This pin is the last mechanical stop of a robot's elbow joint. One stands in the lower arm and two in the elbow housing, both ductile iron, in 36 mm bores 55 mm deep. The two castings' faces are 50 mm apart, and the pins pass between them about 180 mm from the joint's axis, meeting midway, 25 mm above either face. Two of the three carry a polyurethane sleeve of 50 mm outside diameter, whose bore can be ordered to suit. The drive's peak torque is 9,300 N m, which the pin must bear without bending. In a full-speed overrun it must give way well before its socket, which fails at an estimated 240 kN, and it must then be replaceable from outside. We need 2,400 a year.

At the pins' mean radius of 183 mm the drive pushes with 9,300 / 0.183 = 51 kN. A plain 36 mm pin in quenched and tempered 42CrMo4, yielding at about 750 MPa, would bend fully at 36³/6 × 750 / 25 = 233 kN, too close to the socket's 240. So I neck the free end to 30 mm, which bends at 135 kN. At 51 kN the neck sees 480 MPa and stays elastic.

The neck is 42 mm long, 8 mm short of the opposite casting, and meets the shank in a 2 mm fillet. The shank is 36.05 mm for a press fit over the full 55 mm, with a 1.5 mm chamfer to start it. An M12 thread in the free end takes a puller. Its drilling stops 19 mm above the shoulder, so the section that bends most is solid. The pin is turned from bar and blackened.

The model, in build123d:

```python
"""Elbow stop pin."""

import math
from collections import namedtuple
from build123d import *

WRIST = 200
CENTRE = (0, 0)
LEAD_IN = 0.5
RING_LEAD, LIP_LEAD = (2, 30), (6, 2.5)  # lead-ins: of a bore for an O-ring, length and angle; of a shaft for a lip seal, length and rise
PLAY, SPIGOT_PLAY = 0.04, 0.12  # on the diameter: sliding fits; large spigots, and pins in pressed bushes
TIGHT = 0.02
HUB_PRESS = 0.04
PRESS = 0.05
PITCH = {3: 0.5, 4: 0.7, 5: 0.8, 6: 1, 8: 1.25, 10: 1.5, 12: 1.75, 16: 2, 20: 2.5, 24: 3}
TAP_DRILL = {3: 2.5, 4: 3.3, 5: 4.2, 6: 5, 8: 6.8, 10: 8.5, 12: 10.2, 16: 14, 20: 17.5, 24: 21}
CLEAR = {3: 3.4, 4: 4.5, 5: 5.5, 6: 6.6, 8: 9, 10: 11, 12: 13.5, 16: 17.5, 20: 22, 24: 25}
AXES = {"X": ((1, 0, 0), (0, 1, 0), (0, 0, 1)), "Y": ((0, 1, 0), (1, 0, 0), (0, 0, 1)), "Z": ((0, 0, 1), (1, 0, 0), (0, 1, 0))}
Holes = namedtuple("Holes", "way level points d depth kind", defaults=["drill"])  # kind: drill, tap or ream
Motor = namedtuple("Motor", "side pcd screw spigot shaft shaft_length stator brake cap")
Reducer = namedtuple("Reducer", "flange body carrier length low high case_pcd case_count case_screw out_pcd out_count out_screw bore")
Gear = namedtuple("Gear", "module teeth width shift backlash", defaults=[0, 0.08])


def polar(radius, angle, centre=(0, 0)):
    return centre[0] + radius * math.cos(math.radians(angle)), centre[1] + radius * math.sin(math.radians(angle))


def mouth_of(seat):
    """Length and angle of a bore's lead-in."""
    return RING_LEAD if seat.sealed else (LEAD_IN, 45)


def inset(circles, by):
    return [(u, v, r - by) for u, v, r in circles]


def stepped(steps, start=0, inside=False, edge=LEAD_IN):
    """The profile of a shaft or a bore from steps (diameter, end level), its sharp edges chamfered."""
    points, way = [], -1 if inside else 1
    for k, (d, end) in enumerate(steps):
        first, last = (not 0 <= j < len(steps) or way * (d - steps[j][0]) > 2 * edge for j in (k - 1, k + 1))
        points += [(d / 2 - way * edge, start), (d / 2, start + edge)] if first else [(d / 2, start + edge * (abs(d - steps[k - 1][0]) < edge))]
        points += [(d / 2, end - edge), (d / 2 - way * edge, end)] if last else [(d / 2, end)]
        start = end
    return points


def threaded(d, shoulder, length):
    """The profile of a threaded end, from its relief groove at the shoulder to its chamfered tip."""
    pitch, root = math.copysign(PITCH[d], length), d / 2 - 0.7 * PITCH[d]
    return [
        (root, shoulder), (root, shoulder + 2 * pitch), (d / 2, shoulder + 2 * pitch), (d / 2, shoulder + length - 0.7 * pitch),
        (root, shoulder + length)
    ]


def tip_d(gear):
    return gear.module * (gear.teeth + 2 + 2 * gear.shift)


MOTOR_L = Motor(180, 200, 12, 114.3, 28, 58, 170, 60, 45)  # axes 1 to 3
MOTOR_M = Motor(130, 145, 8, 110, 24, 74, 125, 45, 40)  # axis 4
MOTOR_S = Motor(110, 130, 8, 95, 19, 40, 110, 40, 35)  # axes 5 and 6
REDUCER_1 = Reducer(440, 370, 320, 102, 45, 75, 410, 16, 12, 290, 18, 12, 120)
PINION_1, WHEEL_1 = Gear(2, 26, 24), Gear(2, 124, 20)
PINION_4, STAGE_WHEEL = Gear(1.25, 14, 24, 0.3, 0.03), Gear(1.25, 126, 20, -0.3, 0.03)
STAGE_PINION, WHEEL_4 = Gear(2.5, 14, 40, 0.3, 0.05), Gear(2.5, 104, 36, -0.3, 0.05)
PINION_5, IDLER, WHEEL_5 = Gear(2, 30, 13), Gear(2, 95, 12), Gear(2, 60, 12)
TILT_BEARING = (80, 110, 16)
STAGE_BEARING = (25, 52, 15)
IDLER_BEARING = (20, 47, 14)
PINION_BEARING = (14, 22, 16)  # in the gear cover: it carries the far end of the axis 4 pinion
STAGE_FIT = 0.015
SLEEVE_SEAL = (90, 110, 12)
BUSH = (40, 44, 30)
PIVOT_BEARING = (40, 62, 22)
PIVOT_BALL = 28
STOP_D = 36
STOP_H = 56
STOP_GRIP = 55
NECK_D = 30
NECK_H = 42
NECK_FILLET = 2
ROD_LENGTH = 446
ROD_THREAD = 26
PISTON_T = 18
PISTON_D = 252
PISTON_BOSS = 14
OUTER_SPRING, INNER_SPRING = (250, 25, 4.5, 455), (184, 20, 6.1, 435)  # outside, wire, active coils, free length
SPRING_PLAY = 2
RIDGE_D, RIDGE_BORE = OUTER_SPRING[0] - 2 * OUTER_SPRING[1] - SPRING_PLAY, INNER_SPRING[0] + SPRING_PLAY
SPRING_SEAT = (140, 254, 3)  # the housing's bore centres it
GUIDE_D = 40
GUIDE_H = 22
BASE_SEAT = 132
TURNTABLE = BASE_SEAT + REDUCER_1.low
CARRIER_END = TURNTABLE - REDUCER_1.length
SLEEVE_D, SLEEVE_BORE, SLEEVE_PILOT, SLEEVE_TOP = SLEEVE_SEAL[0], 80, 96, 350  # it is centred in the reducer's carrier
CHEEK_T = 25
PIN_FLANGE = 84
MOTOR_4_PAD = -153
COVER_FLOOR = -256
WHEEL_4_BORE = 104
FORK_FLOOR = 125
IDLER_POST_D = 40
IDLER_TOP = 54
TILT_SEAT = -97
OUTPUT_6 = 174
TRUNNION_BORE = 40
FLANGE_D = 200
FLANGE_BORE = 100
FLANGE_T = WRIST - OUTPUT_6
SPACER_D, SPACER_L, SPACER_SPIGOT = 188, 62, 6
HOLDER_H = 150
HOLDER_D = 72
SHANK_L = 50
SHANK_D = 30
SHANK_TAIL = 20
SHANK_BORE = 7
TIP_D = 16
CAP_TAPER = [(6 + TIGHT / 2 - run / 20, SHANK_L + run) for run in (-2, 8)]  # ISO 5821: 12 across, 1 in 10
INSULATION = 3
ARM_BUSH_D = 18
ARM_BUSH_REACH = 7
HEAVY_WASHER = (13, 30, 6)
YOKE_T = 20
TRUNNION_L = FORK_FLOOR + 9 + TILT_SEAT
STOP_HOLES, ELBOW_STOP_HOLES = ([Holes("+Z", end, [CENTRE], 12, 16, "tap")] for end in (STOP_H, NECK_H))  # for a puller
WHEEL_1_BORE = 110
PINION_4_SHANK = 14
PINION_4_ROOT = MOTOR_M.shaft_length - 30
PINION_4_TEETH = 33
PINION_4_PRESS = 0.03  # it goes chilled into the warmed shaft; the fit carries 160 Nm, and the cross pin only backs it up
PINION_4_JOURNAL, PINION_4_END = PINION_BEARING[0] - 0.03, MOTOR_4_PAD - PINION_4_ROOT - COVER_FLOOR + PINION_BEARING[2]
STAGE_TEETH = 17
STAGE_SEAT = 28
STAGE_JOURNALS = [STAGE_BEARING[0] + STAGE_FIT, STAGE_SEAT + HUB_PRESS, STAGE_BEARING[0] - TIGHT / 2]  # the cover's bearing slides on
RUNNING, PIVOT_PIN, SLEEVE_L = BUSH[0] - 2 * PLAY, PIVOT_BEARING[0] - PLAY / 2, SLEEVE_TOP - CARRIER_END
TURNED = {
    "guide sleeve": (stepped([(GUIDE_D - SPIGOT_PLAY, GUIDE_H - 1)]), stepped([(25, GUIDE_H - 1)], inside=True)),
    "cable sleeve": (
        stepped([(138, 0), (SLEEVE_PILOT - PLAY, 10), (SLEEVE_D, SLEEVE_L)], -6)[:-2]
        + [(SLEEVE_D / 2, SLEEVE_L - LIP_LEAD[0]), (SLEEVE_D / 2 - LIP_LEAD[1], SLEEVE_L)],
        stepped([(SLEEVE_BORE, SLEEVE_L)], -6, True, 1)
    ),
    "stop pin": (stepped([(STOP_D + PRESS, STOP_H)], -STOP_GRIP, edge=1.5), None),
    "elbow stop pin": (
        [
            *stepped([(STOP_D + PRESS, 0)], -STOP_GRIP, edge=1.5)[:2], *stepped([(STOP_D + PRESS, 0)], -STOP_GRIP)[2:],
            (NECK_D / 2, 0, NECK_FILLET), *stepped([(NECK_D, NECK_H)], edge=1.5)[2:]
        ],
        None
    ),
    "trunnion pin": (stepped([(PIVOT_PIN, 0), (PIN_FLANGE, 10)], -CHEEK_T - PIVOT_BALL - 1, edge=1), None),
    "crank pin": (stepped([(PIVOT_PIN, 0), (PIN_FLANGE, 10)], -107, edge=1), None),
    "insulating bush": (
        stepped([(ARM_BUSH_D - PLAY, 0), (HEAVY_WASHER[1], INSULATION)], -YOKE_T - INSULATION - ARM_BUSH_REACH),
        [(6.25, -YOKE_T - INSULATION - ARM_BUSH_REACH), (6.25, INSULATION)]
    ),
    "piston rod": ([*stepped([(RUNNING, ROD_LENGTH)], edge=1.5), *threaded(24, ROD_LENGTH, ROD_THREAD)], None),
    "piston": (
        stepped([(PISTON_D, 0), (RIDGE_D, PISTON_BOSS)], -PISTON_T, edge=1),
        stepped([(CLEAR[20], 0), (BUSH[0], PISTON_BOSS)], -PISTON_T, True)
    ),
    "spring seat": (
        stepped([SPRING_SEAT[1:], (RIDGE_D, SPRING_SEAT[2] + PISTON_BOSS)], edge=1),
        stepped([SPRING_SEAT[::2], (RIDGE_BORE, SPRING_SEAT[2] + PISTON_BOSS)], inside=True, edge=1)
    ),
    "idler post": (
        stepped([(24 - PLAY, 0), (IDLER_POST_D, 24), (27, 26), (IDLER_BEARING[0] - TIGHT / 2, IDLER_TOP - 0.5)], -4.5),
        [(CLEAR[8] / 2, -4.5), (CLEAR[8] / 2, IDLER_TOP - 0.5)]
    ),
    "wrist trunnion": (
        stepped([(TILT_BEARING[0] - PLAY, 12), (TILT_BEARING[0] + TIGHT, TRUNNION_L - 6), (88, TRUNNION_L)]),
        stepped([(TRUNNION_BORE, TRUNNION_L)], inside=True, edge=1.5)
    ),
    "tool flange": (stepped([(FLANGE_D, 0)], -FLANGE_T - 4, edge=1.5), None),
    "gun spacer": (
        stepped([(FLANGE_BORE - PLAY, 0), (SPACER_D, SPACER_L), (FLANGE_BORE - PLAY, SPACER_L + SPACER_SPIGOT)], -SPACER_SPIGOT),
        stepped([(84, SPACER_L + SPACER_SPIGOT)], -SPACER_SPIGOT, True)
    ),
    "electrode holder": ([(19, -HOLDER_H), (20, 1 - HOLDER_H), (HOLDER_D / 2, -66), (HOLDER_D / 2, -1), (HOLDER_D / 2 - 1, 0)], None),
    "electrode shank": (
        [*threaded(16, 0, -SHANK_TAIL)[::-1], *stepped([(SHANK_D, SHANK_L - 12), (TIP_D, SHANK_L - 2)]), *CAP_TAPER],
        [(SHANK_BORE / 2, -SHANK_TAIL), (SHANK_BORE / 2, CAP_TAPER[1][1])]
    ),
    "axis 1 pinion": (
        stepped([(44, 27), (tip_d(PINION_1), 27 + PINION_1.width)]), stepped([(MOTOR_L.shaft + 0.02, 27 + PINION_1.width)], inside=True)
    ),
    "axis 1 wheel": (stepped([(tip_d(WHEEL_1), WHEEL_1.width)]), stepped([(WHEEL_1_BORE, WHEEL_1.width)], inside=True)),
    "axis 4 pinion": (
        stepped([
            (PINION_4_SHANK + PINION_4_PRESS, PINION_4_TEETH), (tip_d(PINION_4), PINION_4_TEETH + PINION_4.width),
            (PINION_4_JOURNAL, PINION_4_END)
        ]),
        None
    ),
    "stage wheel": (stepped([(48, 4), (tip_d(STAGE_WHEEL), 4 + STAGE_WHEEL.width)]), stepped([(STAGE_SEAT, 4 + STAGE_WHEEL.width)], inside=True)),
    "stage shaft": (
        stepped([
            (STAGE_JOURNALS[0], 15), (30, STAGE_TEETH), (tip_d(STAGE_PINION), STAGE_TEETH + STAGE_PINION.width), (STAGE_JOURNALS[1], 84.5),
            (STAGE_JOURNALS[2], 99.5)
        ]),
        None
    ),
    "axis 4 wheel": (stepped([(132, 4), (tip_d(WHEEL_4), 4 + WHEEL_4.width)]), stepped([(WHEEL_4_BORE, 4 + WHEEL_4.width)], inside=True)),

    "axis 5 pinion": (
        stepped([(36, 41), (tip_d(PINION_5), 41 + PINION_5.width)]), stepped([(MOTOR_S.shaft + 0.02, 41 + PINION_5.width)], inside=True)
    ),
    "idler gear": (
        stepped([(62, 16), (tip_d(IDLER), 16 + IDLER.width)], -3),
        stepped([(42, 0), (IDLER_BEARING[1] - TIGHT, 16 + IDLER.width)], -3, True)
    ),
    "axis 5 wheel": (stepped([(tip_d(WHEEL_5), WHEEL_5.width)]), stepped([(MOTOR_S.shaft + 0.02, WHEEL_5.width)], inside=True)),
}


def spot(way, level=0, at=CENTRE, turn=0):
    """The plane at a point of a face; its x lies at the angle turn."""
    w, u, v = map(Vector, AXES[way[1]])
    c, s = polar(1, turn)
    return Plane(w * level + u * at[0] + v * at[1], x_dir=u * c + v * s, z_dir=w if way[0] == "+" else -w)


def across(axis, level=0):
    """The sketch plane square to an axis."""
    return spot("-Y" if axis == "Y" else "+" + axis, level)


def hull(circles):
    """The face that a band round the circles encloses."""
    with BuildSketch() as sketch:
        if len(circles) == 1:
            with Locations(circles[0][:2]):
                Circle(circles[0][2])
        else:
            pairs = list(zip(circles, circles[1:] + circles[:1]))
            normals = [math.degrees(math.atan2(b[1] - a[1], b[0] - a[0]) - math.acos((a[2] - b[2]) / math.dist(a[:2], b[:2]))) for a, b in pairs]
            with BuildLine():
                for (a, b), here, onward in zip(pairs, normals, normals[1:] + normals[:1]):
                    Line(polar(a[2], here, a), polar(b[2], here, b))
                    CenterArc(b[:2], b[2], here, (onward - here) % 360)
            make_face()
    return sketch.face()


def figure(corners):
    """A face from corners (u, v), or (u, v, radius) where they are rounded."""
    area = sum(a[0] * b[1] - a[1] * b[0] for a, b in zip(corners, corners[1:] + corners[:1]))
    with BuildSketch() as sketch:
        Polygon(*[c[:2] for c in (corners if area > 0 else corners[::-1])], align=None)
        for u, v, r in (c for c in corners if len(c) == 3):
            fillet(sketch.vertices().sort_by_distance((u, v, 0))[0], r)
    return sketch.face()


def prism(outline, axis, low, high):
    """A face, or a hull of circles, extruded along an axis."""
    face = hull(outline) if isinstance(outline, list) else outline
    with BuildPart() as part:
        extrude(across(axis, low) * face, high - low, dir=AXES[axis][0])
    return part.part


def turned(profile, axis="Z", at=CENTRE):
    """A profile of (radius, level) revolved about an axis."""
    w, u, _ = map(Vector, AXES[axis])
    origin = spot("+" + axis, 0, at).origin
    with BuildPart() as part:
        revolve(Plane(origin, x_dir=u, z_dir=u.cross(w)) * figure(profile), Axis(origin, w))
    return part.part


def pilot(holes):
    """Diameter and full depth of the drill that opens these holes."""
    if holes.kind == "tap":
        return TAP_DRILL[holes.d], holes.depth + 2 * PITCH[holes.d]
    return (holes.d - 0.2, holes.depth + 0.5) if holes.kind == "ream" else (holes.d, holes.depth)


def drill(*patterns):
    """Takes patterns of holes out of the part being built."""
    cutters = []
    for holes in patterns:
        d, depth = pilot(holes)
        floor = {"tap": [(holes.d / 2, -holes.depth), (d / 2, -holes.depth)], "ream": [(holes.d / 2, -depth)], "drill": []}[holes.kind]
        cutter = turned([(0, 0), (holes.d / 2, 0), *floor, (d / 2, -depth), (0, -depth - 0.3 * d)])
        cutters += [spot(holes.way, holes.level, point).location * cutter for point in holes.points]
    add(cutters, mode=Mode.SUBTRACT)


def mill(*seats):
    """Takes milled faces and bores out of the part being built; a bore that fits has a lead-in."""
    for seat in seats:
        cutters, sign = [], 1 if seat.way[0] == "+" else -1
        for circles in seat.outlines:
            r, top = circles[0][2], seat.height
            if len(circles) == 1:
                inner = r - seat.band if seat.band else 0
                lead, angle = mouth_of(seat)
                mouth = [(r, top - lead), (r + lead * math.tan(math.radians(angle)), top)] if seat.fit else [(r, top)]
                cutters.append(spot(seat.way, seat.level, circles[0]).location * turned([(inner, 0), (r, 0), *mouth, (inner, top)]))
            else:
                face = hull(circles) - hull(inset(circles, seat.band)) if seat.band else hull(circles)
                cutters.append(prism(face, seat.way[1], *sorted((seat.level, seat.level + sign * top))))
        add(cutters, mode=Mode.SUBTRACT)


name = "elbow stop pin"
holes = ELBOW_STOP_HOLES
seats = None
axis = "Z"

outer, inner = TURNED[name]
with BuildPart() as part:
    add(turned(outer + (inner or [(0, outer[0][1]), (0, outer[-1][1])])[::-1], axis))
    if seats:
        mill(*seats.values())
    if holes:
        drill(*holes)

result = part.part
```
